Technicians pull a hot-swap power supply out of a server by this part. It also shows the status light and anchors the strap that secures the mains cord.

Millimetres from the front panel's lower left corner: x right, z up; reach is measured out from the panel.
- Panel 40 high. Free strip between the inlet's face and the fan opening: x 31.2 to 43.3.
- Two 2.9 × 9.5 tapping screws come from behind through the 0.8 panel at x 36, z 8.75 and 33.
- A 3 mm LED comes through at x 36, z 27 and stands 4.2 out. Its light must be visible from the aisle.
- Cord strap: 13 wide, wound twice round the part.
- Reach 45 at most, including 2.4 of strap.
- Pull: 80 N straight out.
- Flame-retardant to V-0; 300,000 a year.

If the handle itself glows, no separate light guide is needed. That calls for a clear plastic that is also tough: polycarbonate V0, moulded in a finely frosted tool.

It is a loop 8 mm wide that reaches 35 mm, or 37.4 mm with the strap. The opening is 20.5 mm high, room for a finger or for the 13 mm strap. The bar is 6.5 mm deep. Taken as a simple beam over 27 mm, 80 N gives 540 N·mm on 55 mm³, about 10 MPa, which is low for polycarbonate.

A solid bar would sink and cool slowly, so a groove 2 mm wide and 5.4 mm deep is cored from the inlet's side. It leaves walls of 2.3 to 2.6 mm.

Two feet, 12 mm long, stand on the panel. They hold the 2.4 mm screw pilots and the LED's pocket, all formed by pins on one slide. The side faces have 1° of draft.

CAD program (FreeCAD, mm):

```python
"""Handle. About the middle of its width, on the front panel."""

import math

import FreeCAD as App
import Part
from FreeCAD import Vector

handle_w = 8
handle_reach = 35
handle_z = (3.5, 37)
bar = 6.5
foot_l, foot_z = 12, (14, 23.5)
handle_screw_z, handle_pilot, led_z, led_pocket = (8.75, 33), (2.4, 9.5), 27, (3.2, 4.8)
draft, core_w, core_depth = 1, 2, 5.4


def rounded(corners, x, grow):
    """Wire at x, grown by an offset. Corners are (y, z, radius), square and clockwise from +X."""
    points = [Vector(x, y, z) for y, z, _ in corners]
    arcs = []
    for i, (_, _, radius) in enumerate(corners):
        p = points[i]
        a = (p - points[i - 1]).normalize()
        b = (points[(i + 1) % len(points)] - p).normalize()
        center = p + (b - a) * radius
        # outer corners grow with the offset, inner ones shrink
        radius -= grow * a.cross(b).x
        arcs.append(
            Part.Arc(
                center - b * radius,
                center + (a - b) * (radius / math.sqrt(2)),
                center + a * radius,
            )
        )
    edges = []
    for i, arc in enumerate(arcs):
        start, end = arcs[i - 1].EndPoint, arc.StartPoint
        if start.distanceToPoint(end) > 1e-6:
            edges.append(Part.LineSegment(start, end).toShape())
        edges.append(arc.toShape())
    return Part.Wire(edges)


def drafted(corners, sections):
    """Solid through the outline at each (x, offset)."""
    return Part.makeLoft([rounded(corners, x, grow) for x, grow in sections], True, True)


def rectangle(y, z, length, height, radius):
    y0, y1 = y - length / 2, y + length / 2
    z0, z1 = z - height / 2, z + height / 2
    return [(y0, z0, radius), (y0, z1, radius), (y1, z1, radius), (y1, z0, radius)]


def edges_at(shape, x):
    return [e for e in shape.Edges if abs(e.CenterOfMass.x - x) < 1e-5]


def handle_pockets():
    # Pilots of the two screws and the pocket of the LED
    slope = math.tan(math.radians(draft / 2))
    back_dir = Vector(0, -1, 0)
    d, deep = handle_pilot
    pockets = [
        Part.makeCone(d / 2, d / 2 - deep * slope, deep, Vector(0, 0, z), back_dir)
        for z in handle_screw_z
    ]
    d, deep = led_pocket
    pockets.append(
        Part.makeCone(d / 2, d / 2 - deep * slope, deep, Vector(0, 0, led_z), back_dir)
    )
    return pockets


low, high = handle_z
middle = (low + high) / 2
side = handle_w / 2
slope = math.tan(math.radians(draft))

outline = rectangle(0, middle, 2 * handle_reach, high - low, bar + 1)

# The grip's opening, with the gap between the feet
back, bottom, top = bar - handle_reach, low + bar, high - bar
r, foot_r = 2.5, 1.5
opening = [
    (foot_l + 2, foot_z[0], foot_r),
    (-foot_l, foot_z[0], foot_r),
    (-foot_l, bottom, r),
    (back, bottom, r),
    (back, top, r),
    (-foot_l, top, r),
    (-foot_l, foot_z[1], foot_r),
    (foot_l + 2, foot_z[1], foot_r),
]

inset = side * slope
handle = drafted(outline, [(-side, -inset), (0, 0), (side, -inset)])
handle = handle.cut(drafted(opening, [(-side, inset), (0, 0), (side, inset)]))
handle = handle.makeFillet(1, edges_at(handle, -side) + edges_at(handle, side))

behind_panel = Part.makeBox(
    2 * handle_w, 2 * handle_reach, 2 * high, Vector(-handle_w, 0, 0)
)
handle = handle.cut(behind_panel)

# cored from the inlet's side for even walls
end, spine = 1 - foot_l, bar / 2 - handle_reach
half = core_w / 2
core_low, core_high = low + bar / 2, high - bar / 2
outer_r, inner_r, end_r = bar / 2 + 1 + half, bar / 2 + 1 - half, 0.8
channel = [
    (spine - half, core_low - half, outer_r),
    (spine - half, core_high + half, outer_r),
    (end, core_high + half, end_r),
    (end, core_high - half, end_r),
    (spine + half, core_high - half, inner_r),
    (spine + half, core_low + half, inner_r),
    (end, core_low + half, end_r),
    (end, core_low - half, end_r),
]
led_room = rectangle(3.5 - foot_l, led_z + 0.5, 3.4, 4, 1)

cores = []
for corners in (channel, led_room):
    core = drafted(corners, [(-side, 0), (core_depth - side, -core_depth * slope)])
    cores.append(core.makeFillet(0.6, edges_at(core, core_depth - side)))

result = handle.cut(cores).cut(handle_pockets())
Part.show(result)
```
